The plate closes the cable opening at the back of an industrial robot's foot and carries its plugs. Positions are x, y in mm from the middle of the opening.

- Opening 450 × 108, with a gasket 0.8 thick when squeezed. The foot has M6 threads at x = ±80 and ±238, y = ±65.
- Room round the plate: 750 × 184.
- Power socket at (−60, 0): body 110 × 34, four M4 screws at ±65, ±16 from its middle.
- Signal socket at (80, 0): body 23 across, four M4 screws at ±14, ±14.
- Inside, an earth bar with M6 screws at (115, 0) and (213, 0). Outside, an M6 bonding screw at (−185, 0).
- Sockets are changed from outside, with no access behind. Plugs are pushed in by hand.
- Workshop air with splashes and weld spatter.
- 1,500 a year.

Nobody can hold a nut behind this plate, so the plate itself must take the threads. That sets its thickness: 6.35 mm gives an M4 screw 1.5 diameters of thread and an M6 about one.

Mild steel suits this. It takes threads, carries the earth connection and is cheap. The outline and large openings are laser-cut, the threads drilled and tapped, and the plate painted, with bare metal under the earth bar and the bonding terminal.

At 500 × 152 mm it laps the opening by 25 mm at the ends and 22 mm along the sides, which leaves a full band for the gasket outside the 450 × 108 window. Eight 6.6 mm holes take the foot's M6 screws. The power socket drops into a 112 × 36 mm cut-out and the signal socket into a 24 mm hole, each with about 1 mm of play or more across its body. The plate stays flat, so it needs no bending.

The part in FreeCAD (millimetres):

```python
"""Connector plate."""

import FreeCAD as App
import Part
from FreeCAD import Vector

CLEARANCE = {4: 4.5, 5: 5.5, 6: 6.6, 8: 9, 10: 11, 12: 13.5, 16: 17.5}


def grid(us, vs):
    return [(u, v) for u in us for v in vs]


def carried(place, points):
    """A unit's screws, in the axes of the link on which the unit has that place."""
    return [(place[0] + x, place[1] + y) for x, y in points]


def sheet_holes(points, d):
    return [(x, y, d / 2) for x, y in points]


PANEL_SHEET = 6.35
PANEL = (-250, 250, -76, 76, 10)
PANEL_SCREWS = grid((-238, -80, 80, 238), (-65, 65))
POWER_SOCKET_AT, POWER_SOCKET = (-60, 0), (112, 36)  # size 24 B bulkhead housing
SIGNAL_SOCKET_AT, SIGNAL_SOCKET = (80, 0), 24  # M23 flange socket
POWER_SOCKET_SCREWS = grid((-65, 65), (-16, 16))
SIGNAL_SOCKET_SCREWS = grid((-14, 14), (-14, 14))


def prism(outline, thickness):
    """A rectangle (x0, x1, y0, y1, corner radius) extruded up from z = 0."""
    x0, x1, y0, y1, radius = outline
    block = Part.makeBox(x1 - x0, y1 - y0, thickness, Vector(x0, y0, 0))
    corners = [e for e in block.Edges if e.BoundBox.ZLength > thickness / 2]
    return block.makeFillet(radius, corners)


def plate(outline, thickness, cut_outs=(), holes=()):
    """A flat piece on z = 0; holes are (x, y, radius)."""
    tools = [prism(opening, thickness) for opening in cut_outs]
    tools += [Part.makeCylinder(r, thickness + 2, Vector(x, y, -1)) for x, y, r in holes]
    return prism(outline, thickness).cut(tools)


EARTH_BAR_PLACE = (164, 0)
EARTH_BAR_SCREWS = grid((-49, 49), [0])
PANEL_EARTH = (-185, 0)  # for the cell's own bonding strap
PANEL_TAPS = [
    *sheet_holes(carried(POWER_SOCKET_AT, POWER_SOCKET_SCREWS), 4),
    *sheet_holes(carried(SIGNAL_SOCKET_AT, SIGNAL_SOCKET_SCREWS), 4),
    *sheet_holes([PANEL_EARTH] + carried(EARTH_BAR_PLACE, EARTH_BAR_SCREWS), 6),
]

(x, _), (length, width) = POWER_SOCKET_AT, POWER_SOCKET

result = plate(PANEL, PANEL_SHEET, [(x - length / 2, x + length / 2, -width / 2, width / 2, 2)],
               [*sheet_holes(PANEL_SCREWS, CLEARANCE[6]), (*SIGNAL_SOCKET_AT, SIGNAL_SOCKET / 2), *PANEL_TAPS])
Part.show(result)
```
